- Connects a solenoid's plunger to a lever that swings a wire guide aside.
- Datum: the line between the two pins, parallel to each other and 36 mm apart.
- Lever end: 4 mm pin across a slot 3 mm wide, whose floor is 6 mm from the pin's centre.
- Plunger end: 4 mm pin across a slot 3.6 mm wide, floor 4.8 mm from the pin's centre.
- Motion: the plunger moves 5.4 mm in about 0.05 s; the lever turns 14° about a centre 22 mm from its pin.
- Force: 27 N pull from the cold solenoid at the start of its stroke, rising as the gap closes to 180 N at most, where its 12 mm plunger saturates; 5 to 7 N push from the return spring.
- Padded stops on the lever set both end positions, so a little play does no harm.
- Up to 20,000 swings a shift, unlubricated, indoors.
- 500 a year.

With 180 N at most to carry, the slots decide the size, not the strength. That is the plunger's 113 mm² at 1.6 N/mm², the pull of iron at 2 T. I laser-cut the link from 2.5 mm DC01, which leaves 0.5 mm of side play in the narrower slot. The eyes are drilled and reamed, since the pins need a smoother bore than a laser leaves.

The ends are round and 8.5 mm wide. Their 4.25 mm radius clears the plunger's slot floor by about 0.5 mm as the link tilts. Beside each eye that leaves (8.5 − 4.2) × 2.5 = 10.8 mm² of steel, which sees 17 MPa at most.

The eyes are 4.2 mm across on 4 mm pins. The play lets the link follow the lever's arc without binding, and the stops, not the link, place the guide. Pressure on the pins is 27 N / (4 × 2.5 mm²) = 2.7 MPa as the lever starts and at most 180 N / (4 × 2.5 mm²) = 18 MPa as it stops, low enough to leave the link unhardened. Tumbling and blackening finish it.

The part in OpenSCAD (millimetres):

```openscad
// Swing link.

$fn = 96;

LINK_L = 36;
LINK_W = 8.5;
LINK_T = 2.5;
LINK_HOLE = 4.2;

eps = 0.01;

function span(size, middle = 0) = [middle - size / 2, middle + size / 2];

// Holes along z between two levels.
module bore(points, d, z0, z1) {
    for (p = points)
        translate([p[0], p[1], min(z0, z1) - eps])
            cylinder(d = d, h = abs(z1 - z0) + 2 * eps);
}

module link() {
    difference() {
        linear_extrude(LINK_T, center = true)
            hull()
                for (x = span(LINK_L))
                    translate([x, 0])
                        circle(d = LINK_W);
        bore([for (x = span(LINK_L)) [x, 0]], LINK_HOLE, span(LINK_T)[0], span(LINK_T)[1]);
    }
}

link();
```
